A small robot hangs by two of these from a level 26.7 mm pipe, each taking up to 24 N. The datum is the lower of two 5.4 mm pins, 18 mm apart, that hold the part against a 6 mm rack with 15.2 mm of grip; its own axes are tilted 16 degrees, forward end up, and in them the pipe's centre lies 39.1 mm forward, level with the datum, while a finger swings close along the outer face on a 5.4 mm shaft 54 mm forward and 18 mm up. A 9 mm thick cross bar on the inner face is held by that shaft and by a like pin 9 mm behind it, nothing of which may reach the finger; the bar also crosses in front of the part, from 4.7 mm ahead of the shaft, and stops the finger there; the robot may drive too far, so a pipe that lands behind its seat must slide forward by the robot's weight alone. The need is 2,000 a year.

An angle beam of 9 x 9 mm section fits: with the 6 mm rack it makes 15 mm, just inside the pins' grip. The leg has three holes and the arm seven, all at 9 mm pitch.

The arm's own 16 degrees would let a pipe stick once friction passes tan 16 = 0.29. Behind the seat a ramp therefore falls at 40 degrees to the level, which slides up to 0.84. It also deepens the corner, where bending is greatest, so stress stays at a few MPa and ABS is enough.

The cross bar's pin has only 6 mm of its grip left for this part. Pockets 3 mm deep round that hole, one on each face so that the hook serves either side, let its barbs catch below the surface, clear of the finger.

It is injection moulded, parted in its middle, with slides for the holes across it. A triangular window and two small holes core the thick corner.

CAD program (CadQuery, mm):

```python
"""Hook. An angle beam, with its lowest hole on the z axis."""

from math import acos, atan2, cos, degrees, hypot, radians, sin, tan
import cadquery as cq

GRID = 9
THIN = 3  # depth of the pockets
HOLE_D = 5.7
CROSS_D = 5.8  # holes across the pin holes
END_D = 5.2
LEAD_IN = 0.3
SHAFT_FLAT = 3.7
PLAY = 0.2  # between faces that slide
LINK_W = 8
FIT_DRAFT = 0.6  # of faces that fit
WEB = 2.4
CORE_D = 3.6
WALL = 2
HOOK_TILT = 16
HOOK_LEG, HOOK_ARM = 2 * GRID, 6 * GRID  # from the lowest hole to the finger's shaft
RAMP = 40  # behind the seat: the robot slides down it against the fingers, however far it overran the pipe
BAR_GAP = 0.2
FINGER_STOP = (GRID / 2 + BAR_GAP, GRID / 2)  # the edge of the cross bar, from the finger's shaft
FINGER_TURN = degrees(acos(LINK_W / 2 / hypot(*FINGER_STOP)) - atan2(FINGER_STOP[1], FINGER_STOP[0]))
PIPE_D = 26.7
PIPE_DROP = GRID / 2 + PIPE_D / 2  # the pipe lies in the corner between arm and finger
PIPE_BACK = (LINK_W / 2 + PIPE_D / 2 - PIPE_DROP * sin(radians(FINGER_TURN))) / cos(radians(FINGER_TURN))
SIDES = (-1, 1)  # the two faces, along z


def row(count, start=None):
    """Places of holes on the grid, centred unless the first is given."""
    start = -(count - 1) * GRID / 2 if start is None else start
    return [start + k * GRID for k in range(count)]


def bore(length, diameter=HOLE_D, top=LEAD_IN, bottom=LEAD_IN, waist=None):
    """A grid hole along z, with a lead-in at each mouth; a mouth behind which a pin's barbs catch has none. A deep moulded one widens from its waist, where its two core pins meet."""
    h = length / 2
    r = lambda z: diameter / 2 + (0 if waist is None else abs(z - waist) * tan(radians(FIT_DRAFT)))
    wall = [(diameter / 2 + bottom if bottom else r(-h), -h), *[(r(z), z) for z in (bottom - h, waist, h - top) if z is not None], (diameter / 2 + top if top else r(h), h)]
    return (
        cq.Workplane("XZ")
        .polyline([(0, -h), *dict.fromkeys(wall), (0, h)])
        .close()
        .revolve(360, (0, 0, 0), (0, 1, 0))
    )


def hook_cross_holes():
    """Those that are cored from below, and the one through the leg's foot, which is cored from behind."""
    along_y = [
        (bore(GRID, END_D, bottom=0), (HOOK_ARM - GRID, HOOK_LEG, 0)),
        (bore(GRID, CROSS_D, bottom=0), (HOOK_ARM, HOOK_LEG, 0)),
        (bore(GRID / 2, END_D, bottom=0), (0, -GRID / 4, 0)),
    ]
    return [
        *[hole.rotate((0, 0, 0), (1, 0, 0), 90).translate(place) for hole, place in along_y],
        bore(GRID, CROSS_D, top=0).rotate((0, 0, 0), (0, 1, 0), 90),
    ]


leg, arm, under, slope = row(3, 0), row(7, 0), HOOK_LEG - GRID / 2, radians(RAMP - HOOK_TILT)
seat = HOOK_ARM - PIPE_BACK - PIPE_D / 2 * tan(slope / 2) - 2 * PLAY

# one half, which narrows from the middle plane to its face
upright = cq.Workplane("XY").center(0, HOOK_LEG / 2).rect(GRID, HOOK_LEG + GRID).extrude(GRID / 2, taper=FIT_DRAFT)
beam = cq.Workplane("XY").center(HOOK_ARM / 2, HOOK_LEG).rect(HOOK_ARM + GRID, GRID).extrude(GRID / 2, taper=FIT_DRAFT)
ramp = (  # it runs on into the leg and the arm
    cq.Workplane("XY")
    .polyline([
        (0, HOOK_LEG),
        (0, under - GRID),
        (seat - GRID / tan(slope), under - GRID),
        (seat + (HOOK_LEG - under) / tan(slope), HOOK_LEG),
    ])
    .close()
    .extrude(GRID / 2, taper=FIT_DRAFT)
)

# a window and two holes core the corner
heel, tip = GRID + 4, seat - WALL / sin(slope)
outline = (
    cq.Sketch()
    .polygon([(heel, under), (heel, under - (tip - heel) * tan(slope)), (tip, under), (heel, under)])
    .vertices()
    .fillet(0.7)
)
window = cq.Workplane("XY").placeSketch(outline).extrude(GRID / 2, taper=-FIT_DRAFT)
corner_core = cq.Workplane("XY").center(GRID / 2, under).circle(CORE_D / 2).extrude(GRID / 2, taper=-FIT_DRAFT)
arm_core = cq.Workplane("XY").center(3.5 * GRID, under + 1).circle(WEB / 2).extrude(GRID / 2, taper=-FIT_DRAFT)

hook = upright.union(beam).union(ramp).cut(window).cut(corner_core).cut(arm_core)
hook = hook.mirror("XY", union=True)

for x, y in ((0, leg[1]), (arm[1], leg[1]), *[(x, HOOK_LEG) for x in arm[1:] if x != arm[-2]]):
    hook = hook.cut(bore(GRID, waist=0).translate((x, y, 0)))
for y in (0, HOOK_LEG):  # the rack's holes lead the pins into these
    hook = hook.cut(bore(GRID, top=0, bottom=0, waist=0).translate((0, y, 0)))
for hole in hook_cross_holes():
    hook = hook.cut(hole)

# pockets keep the barbs of the cross bar's pin out of the finger's way
hook = hook.cut(bore(GRID).translate((arm[-2], HOOK_LEG, 0)))
for side in SIDES:
    hook = hook.cut(cq.Workplane("XY").box(7, SHAFT_FLAT + 0.5, 2 * THIN).translate((arm[-2], HOOK_LEG, side * GRID / 2)))

result = hook
```
